Behind a servo motor's stator, this part encloses the brake and carries the rear bearing and encoder. Datum: its front joint face and the axis; angles start at the receptacle side.
- Outside: 60 square at the front, like the frame; corners hollowed to a 5 mm radius round the motor's four mounting screws, 70 circle, from 45°.
- Front: enters a 54 mm bore by 4, sealed; four M3 x 50 screws from the rear, 63 circle, 32° and every 90°, reach 8.5 into the frame.
- Bearing 28 x 8, rear face at 39; 103 N radial, 256 N rearward.
- Brake: 49 diameter, body to 29.5, then a nose that clamps the bearing. Three M3 screws from the rear, 42 circle, from 45°; 3 mm dowel at 105°, 3 proud.
- Encoder stands at 41.5: pilot 23.9, three M2 screws, 39 circle, from 15°.
- Cover: four M2.5 screws, 63 circle, from 58°; O-ring 52 x 1.5.
- Brake receptacle 18.5 x 16.5: seat 33.7 from the axis, depth 29.5, 6 below centre; M2 screws at (6.8, −6) and (−6.8, 6). Its tongue, 5.6 x 2.2 and 1.75 forward of its middle, plugs into the brake's socket, 22.4 from the axis; O-ring 10 x 1 round the opening.
- IP67; 30,000 yearly.

A cup with a receptacle pad, lobes and ribs, needed 30,000 times a year, suits die casting in A380. The outside has 0.6° of draft, and a slide forms the pad.

The chamber is 50 across, 0.5 clear of the brake all round. Its floor lies at 29.8, so the brake's body stops 0.3 short and only its nose bears, pressing the bearing against a shoulder at 39. That shoulder takes the 256 N.

Solid, the rear wall would be 11.7 thick and prone to shrinkage holes. I core it round a 34 mm bearing hub, leaving a 3.5 wall and 6 mm ribs where screws and dowel need metal. Tapered pins also core the lobes at the cover screws.

Bearing seat, 24 mm encoder bore, spigot and rear face are turned, since a cast surface would not align shaft and encoder. The chamber and its floor are turned too: 33.8 deep and drawn without draft, it would not leave the die, and 1° of draft would narrow it by 0.59 a side, more than the brake's 0.5 clearance. The O-ring groove is 1.15 deep, which squeezes the 1.5 cord by 23 %.

CAD program (FreeCAD, mm):

```python
"""Brake housing.

Z = 0 is the front joint face, and Z runs rearward. A size that ends in _AT is a depth behind the motor's mounting face, which lies 73 in front of that joint.
"""

import math
import FreeCAD as App
import Part
from FreeCAD import Vector

SQUARE = 60
HOUSING_AT = 73
COVER_AT = 114.5
BOLT_CIRCLE = 70
HOLLOW_R, LOBE_R = 5, 2.5  # each corner is hollowed round one of the motor's mounting screws
RELIEF = BOLT_CIRCLE / 2 * math.cos(math.radians(45)) - HOLLOW_R
SCREW_CIRCLE, TIE_ANGLE, COVER_ANGLE = 63, 32, 58  # the body screws stand like a pinwheel
LEAD_IN = 0.5
PITCH = {2: 0.4, 2.5: 0.45, 3: 0.5, 5: 0.8}
CLEAR = {2: 2.4, 2.5: 2.9, 3: 3.4}
DRILL_POINT = 140
BLEND_R = 0.8
SPIGOT_L = 4
SPIGOT_PLAY = 0.03
CORD_GROOVE_W = 1.4
CORD_GROOVE_DEPTH = 0.8
CORE_DRAFT = 3
REAR_BEARING = (12, 28, 8, 17.1)
REAR_BEARING_AT = 104
CLIP_AT = REAR_BEARING_AT + REAR_BEARING[2]
STATOR_D = 54
HOUSING_L, HOUSING_DRAFT = COVER_AT - HOUSING_AT, 0.6
PAD_FACE, PAD_R, PAD_DRAFT = 33.7, 2, 3
CHAMBER_D, WALL_T, REAR_HUB_D, REAR_SHOULDER_D, HOLLOW_D, RIB_W = 50, 3.5, 34, 24, 47.8, 6
FACE_GROOVE_ID = 52
FACE_GROOVE_W = 2
FACE_GROOVE_DEPTH = 1.15
TIE_HOLE, COVER_THREAD_L, COVER_DRILL, LOBE_CORE_D, LOBE_CORE_L = 3.5, 9, 11, 3.9, 12
BASE_THREAD_L, BASE_DRILL = 7, 7.8
BRAKE_CIRCLE = 42
BRAKE_ANGLE = 45
NOSE_H = 1.5
YOKE_GAP = 0.3
YOKE_END = REAR_BEARING_AT - NOSE_H
BRAKE_SOCKET_TO = 22.4
DOWEL_HOLE = 3.4
DOWEL_HOLE_L = 3.5
FLOOR_AT = YOKE_END + YOKE_GAP
BASE_CIRCLE = 39
BASE_ANGLE = 15
BRAKE_AT = 102.5
BRAKE_Y = -6
BRAKE_W = 18.5
BRAKE_L = 16.5
BRAKE_SCREW_Y = 6.8
BRAKE_SCREW_Z = 6
BRAKE_WINDOW = 9
M2_THREAD_L, M2_DRILL = 3.6, 4.2


def tan(degrees):
    return math.tan(math.radians(degrees))


def polar(radius, degrees):
    return radius * math.cos(math.radians(degrees)), radius * math.sin(math.radians(degrees))


def circle_of(diameter, count, start):
    return [polar(diameter / 2, start + k * 360 / count) for k in range(count)]


def side(x, y, z):
    """A face on the receptacles' side: its X lies across the motor, its Y along it."""
    return App.Placement(Vector(x, y, z), App.Rotation(Vector(0, 1, 0), Vector(0, 0, 1), Vector(1, 0, 0)))


TIES = circle_of(SCREW_CIRCLE, 4, TIE_ANGLE)
COVER_SCREWS = circle_of(SCREW_CIRCLE, 4, COVER_ANGLE)
BRAKE_SCREWS = circle_of(BRAKE_CIRCLE, 3, BRAKE_ANGLE)
DOWEL = polar(BRAKE_CIRCLE / 2, BRAKE_ANGLE + 60)
BASE_SCREWS = circle_of(BASE_CIRCLE, 3, BASE_ANGLE)
PAD_SCREWS = [(BRAKE_SCREW_Y, -BRAKE_SCREW_Z), (-BRAKE_SCREW_Y, BRAKE_SCREW_Z)]


def turned(points):
    """A round piece about Z, from the (radius, z) corners of its half section."""
    corners = [Vector(r, 0, z) for r, z in points]
    return Part.Face(Part.makePolygon(corners + corners[:1])).revolve(Vector(0, 0, 0), Vector(0, 0, 1), 360)


def rounded(corners):
    """A closed outline with square corners, each given as (x, y, radius)."""
    points = [Vector(x, y, 0) for x, y, r in corners]
    arcs = []
    for i, (x, y, r) in enumerate(corners):
        back = (points[i - 1] - points[i]).normalize()
        ahead = (points[(i + 1) % len(points)] - points[i]).normalize()
        middle = points[i] + (back + ahead) * (r * (1 - math.sqrt(0.5)))
        arcs.append((points[i] + back * r, middle, points[i] + ahead * r))
    edges = []
    for i, arc in enumerate(arcs):
        edges.append(Part.Arc(*arc).toShape())
        edges.append(Part.LineSegment(arc[2], arcs[(i + 1) % len(arcs)][0]).toShape())
    return Part.Wire(edges)


def drafted(section, height, angle):
    """A prism that rises from the XY plane and narrows by that draft; a negative one widens it. section(less) gives its outline, smaller by less on every face."""
    end = section(height * tan(angle)).translated(Vector(0, 0, height))
    return Part.makeLoft([section(0), end], True, True)


def body_section(less=0):
    """The square with relieved corners, smaller by less on every face."""
    half, wall = SQUARE / 2 - less, RELIEF - less
    hollow, lobe = HOLLOW_R + less, LOBE_R - less
    return rounded([
        (half, -wall, lobe), (half, wall, lobe), (wall, wall, hollow),
        (wall, half, lobe), (-wall, half, lobe), (-wall, wall, hollow),
        (-half, wall, lobe), (-half, -wall, lobe), (-wall, -wall, hollow),
        (-wall, -half, lobe), (wall, -half, lobe), (wall, -wall, hollow),
    ])


def rib_section(less=0):
    x, y = 0.75 * RIB_W - less, RIB_W / 2 - less
    return Part.makePolygon([Vector(-x, -y, 0), Vector(x, -y, 0), Vector(x, y, 0), Vector(-x, y, 0), Vector(-x, -y, 0)])


def tapped(d, thread, drilled):
    """A blind tapped hole that goes down from the origin."""
    core = (d - PITCH[d]) / 2
    return turned([(0, 0), (d / 2, 0), (d / 2, -thread), (core, -thread), (core, -drilled), (0, -drilled - core / tan(DRILL_POINT / 2))])


def spigot(bore, root, way):
    """Corners of a spigot with its O-ring groove, from its root to its end."""
    r, floor, land = (bore - SPIGOT_PLAY) / 2, bore / 2 - CORD_GROOVE_DEPTH, (SPIGOT_L - CORD_GROOVE_W) / 2
    steps = [(r, 0), (r, land), (floor, land), (floor, SPIGOT_L - land), (r, SPIGOT_L - land), (r, SPIGOT_L - LEAD_IN), (r - LEAD_IN, SPIGOT_L)]
    return [(radius, root + way * z) for radius, z in steps]


def housing_outside(front=0, stock=0):
    """The drafted body with the brake receptacle's pad. Front and stock can add metal for machining, on the front face and on rear face and pad; here both are 0."""
    root = SQUARE / 2 - 2
    grow = 2 * (PAD_FACE - root) * tan(PAD_DRAFT)

    def pad_section(less):
        x, y, r = (BRAKE_W + grow) / 2 - less, (BRAKE_L + grow) / 2 - less, PAD_R + grow / 2 - less
        return rounded([(x, -y, r), (x, y, r), (-x, y, r), (-x, -y, r)])

    body = drafted(body_section, front + HOUSING_L + stock, HOUSING_DRAFT).translated(Vector(0, 0, -front))
    pad = drafted(pad_section, PAD_FACE + stock - root, PAD_DRAFT)
    pad = pad.transformed(side(root, BRAKE_Y, BRAKE_AT - HOUSING_AT).toMatrix())
    body = body.fuse(pad).removeSplitter()
    # the outline of the pad's foot, on the flat of the flank
    flat = RELIEF - LOBE_R - 0.2
    foot = []
    for e in body.Edges:
        box = e.BoundBox
        if box.XMin > SQUARE / 2 - 1 and box.XMax < SQUARE / 2 + 1 and box.YMin > -flat and box.YMax < flat:
            foot.append(e)
    return body.makeFillet(BLEND_R, foot)


def housing_hollow():
    """The cored pockets round the bearing hub, between the ribs that take screws and dowel; and the dowel's hole."""
    floor, end, slope = FLOOR_AT - HOUSING_AT, HOUSING_L - WALL_T, tan(CORE_DRAFT)
    inner = lambda z: (REAR_HUB_D / 2 + (z - floor) * slope, z)
    outer = lambda z: (HOLLOW_D / 2 - (z - floor) * slope / 2, z)
    hollow = turned([inner(floor - 1), outer(floor - 1), outer(end), inner(end)])
    hollow = hollow.makeFillet(1, [e for e in hollow.Edges if e.CenterOfMass.z > end - 0.01])
    rib = drafted(rib_section, end - floor + 2, -CORE_DRAFT)
    rib = rib.translated(Vector((REAR_HUB_D + HOLLOW_D) / 4, 0, floor - 1))
    for x, y in (*BRAKE_SCREWS, *BASE_SCREWS, DOWEL):
        hollow = hollow.cut(rib.rotated(Vector(0, 0, 0), Vector(0, 0, 1), math.degrees(math.atan2(y, x))))
    dowel_hole = Part.makeCone(DOWEL_HOLE / 2 + slope, DOWEL_HOLE / 2 - DOWEL_HOLE_L * slope, DOWEL_HOLE_L + 1, Vector(*DOWEL, floor - 1))
    return hollow.fuse(dowel_hole)


def lobe_cores(places, mouth, z):
    """Tapered pins of the die that keep the lobes thin."""
    return [Part.makeCone(mouth / 2, mouth / 2 - LOBE_CORE_L * tan(2), LOBE_CORE_L, Vector(x, y, z)) for x, y in places]


def through(places, d):
    """Drills that pass the whole housing."""
    return [Part.makeCylinder(d / 2, HOUSING_L + SPIGOT_L + 2, Vector(x, y, -SPIGOT_L - 1)) for x, y in places]


seat, shoulder, chamber = REAR_BEARING[1] / 2, REAR_SHOULDER_D / 2, CHAMBER_D / 2
floor, bearing = FLOOR_AT - HOUSING_AT, CLIP_AT - HOUSING_AT

housing = housing_outside()
housing = housing.fuse(turned([(0, 0), *spigot(STATOR_D, 0, -1), (0, -SPIGOT_L)])).removeSplitter()
housing = housing.cut(turned([(0, -SPIGOT_L), (chamber + 0.3, -SPIGOT_L), (chamber, 0.3 - SPIGOT_L), (chamber, floor), (seat + 0.3, floor), (seat, floor + 0.3), (seat, bearing),
                              (shoulder, bearing), (shoulder, HOUSING_L), (0, HOUSING_L)]))
housing = housing.cut(housing_hollow())

groove_at = Vector(0, 0, HOUSING_L - FACE_GROOVE_DEPTH)
groove = Part.makeCylinder(FACE_GROOVE_ID / 2 + FACE_GROOVE_W, FACE_GROOVE_DEPTH, groove_at)
groove = groove.cut(Part.makeCylinder(FACE_GROOVE_ID / 2, FACE_GROOVE_DEPTH, groove_at))
housing = housing.cut(groove)

tools = lobe_cores(COVER_SCREWS, LOBE_CORE_D, -1)
tools += through(TIES, TIE_HOLE)
tools += through(BRAKE_SCREWS, CLEAR[3])
tools += [tapped(2, BASE_THREAD_L, BASE_DRILL).translated(Vector(x, y, HOUSING_L)) for x, y in BASE_SCREWS]
tools += [tapped(2.5, COVER_THREAD_L, COVER_DRILL).translated(Vector(x, y, HOUSING_L)) for x, y in COVER_SCREWS]

pad = side(PAD_FACE, BRAKE_Y, BRAKE_AT - HOUSING_AT).toMatrix()
window_l = PAD_FACE - BRAKE_SOCKET_TO
tools.append(Part.makeCylinder(BRAKE_WINDOW / 2, window_l, Vector(0, 0, -window_l)).transformed(pad))
tools += [tapped(2, M2_THREAD_L, M2_DRILL).translated(Vector(x, y, 0)).transformed(pad) for x, y in PAD_SCREWS]
for tool in tools:
    housing = housing.cut(tool)

result = housing.removeSplitter()
Part.show(result)
```
